For transport, a lock screw at the back of an instrument holds a 3 kg tower that otherwise slides sideways, and this part carries the lock between two thin side walls, 329 mm apart. Measured from the lock's axis and the shoulder of its sleeve, the left wall is 110 mm away, and both walls have 3.4 mm holes 16 mm ahead of the shoulder, 1.5 and 13.5 mm below the axis; the sleeve has a 16 mm shoulder and an M12 thread, and must be shifted by 0.5 mm to meet the tower, whose back passes 20 mm ahead. Road shocks of 20 g push the lock sideways with 3 × 20 × 9.8 = 590 N; 1,000 are needed a year.

The push runs from wall to wall, so a flat web between them takes it along its length. I cut it from 3.04 mm 5052-H32 sheet and bend it; the web's ends, 25 mm high, are its smallest section and see 590/(25 × 3.04) = 8 MPa of direct stress.

The tower's back is 20 mm ahead of the sleeve's shoulder, so the same push also tries to twist the web out of its plane. Lips of 9 mm along both long edges make it a channel against that. They reach about 12 mm forward, which leaves 8 mm to the passing tower, and they stop 25 mm short of each end, so that lips and end lugs bend without meeting.

Each lug reaches 27 mm forward along its wall and takes two blind rivets, 3.2 × 8. The lugs set the sheet's thickness: the rivets sit 14.5 mm ahead of the web's middle, so at the wall that is pulled, half the push bends lug and web end with 295 × 14.5 = 4,280 N mm, and their 25 × 3.04²/6 = 38.5 mm³ see 111 MPa, where 5052-H32 yields at about 190. Sheet of 1.52 mm would see about 470 MPa. As the sleeve's thread ends 8 mm ahead of its shoulder, the nut must be less than 5 mm thick: I take a 4 mm M12 × 1 nut, as made for sensors, since the usual thin nut has 6 mm. The lock's hole is 13 mm for the 12 mm thread: the sleeve can shift 0.5 mm each way before its nut is tightened, and its shoulder still covers the hole.

The part in build123d (millimetres):

```python
"""Brace. y = 0 is the face under the sleeve's shoulder and z = 0 the height of the lock's axis, which stands at x = -79; the front is at -y."""

from build123d import *

RIGHT = (1, 0, 0)
LEFT = (-1, 0, 0)
FRONT = (0, -1, 0)
UP = (0, 0, 1)
DOWN = (0, 0, -1)
SHEET = 3.04  # the pull on the rivets bends the lugs and the web's ends
BEND = 2 * SHEET  # outer radius of a bend


def grid(xs, ys):
    return [(x, y) for x in xs for y in ys]


RIVET_HOLE = 3.4
LOCK_X = -79
LOCK_Z = 194
LOCK_Y = -4
WALL_X = (-189, 140)
BRACE_H, BRACE_END, BRACE_LIP, BRACE_RIVETS = 40, 25, 24, grid((-20,), (LOCK_Z - 13.5, LOCK_Z - 1.5))


def at(point, way=UP):
    """A place whose z axis points that way."""
    return Plane(origin=point, z_dir=way).location


def drill(places, d, depth=None):
    with Locations(*places):
        Hole(d / 2, depth)


def front_view(y):
    """The plane at y whose axes are the product's x and z; it faces the front."""
    return Plane.XZ.offset(-y)


def flange(a, b, out, up, length=0, t=SHEET):
    """A square bend and its leg on the edge from a to b of the sheet's face that looks up."""
    along = Vector(b) - Vector(a)
    with BuildPart() as leg:
        with BuildSketch(Plane(origin=Vector(a) + Vector(up) * t, x_dir=out, z_dir=Vector(out).cross(Vector(up)))):
            Circle(2 * t)
            Circle(t, mode=Mode.SUBTRACT)
            Rectangle(2 * t, 2 * t, align=(Align.MIN, Align.MAX), mode=Mode.INTERSECT)
            if length:
                with Locations((t, 0)):
                    Rectangle(t, length - t, align=Align.MIN)
        extrude(amount=along.length, dir=along.normalized())
    return leg.part


ends = (WALL_X[0] + BEND, WALL_X[1] - BEND)
with BuildPart() as brace:
    with BuildSketch(front_view(0)):
        with Locations((sum(ends) / 2, -BRACE_H / 2)):
            Rectangle(ends[1] - ends[0], BRACE_END, align=(Align.CENTER, Align.MIN))
            Rectangle(ends[1] - ends[0] - 2 * BRACE_END, BRACE_H, align=(Align.CENTER, Align.MIN))
        with Locations((LOCK_X, 0)):
            Circle(6.5, mode=Mode.SUBTRACT)  # the lock is set in line with the tower before its nut is tightened
    extrude(amount=SHEET)
    for x, out in zip(ends, (LEFT, RIGHT)):
        add(flange((x, -SHEET, -BRACE_H / 2), (x, -SHEET, BRACE_END - BRACE_H / 2), out, FRONT, BRACE_LIP))
    for z, out in ((-BRACE_H / 2, DOWN), (BRACE_H / 2, UP)):
        add(flange((ends[0] + BRACE_END, -SHEET, z), (ends[1] - BRACE_END, -SHEET, z), out, FRONT, 9))
    drill([at((0, y - LOCK_Y, z - LOCK_Z), RIGHT) for y, z in BRACE_RIVETS], RIVET_HOLE)

result = brace.part
```
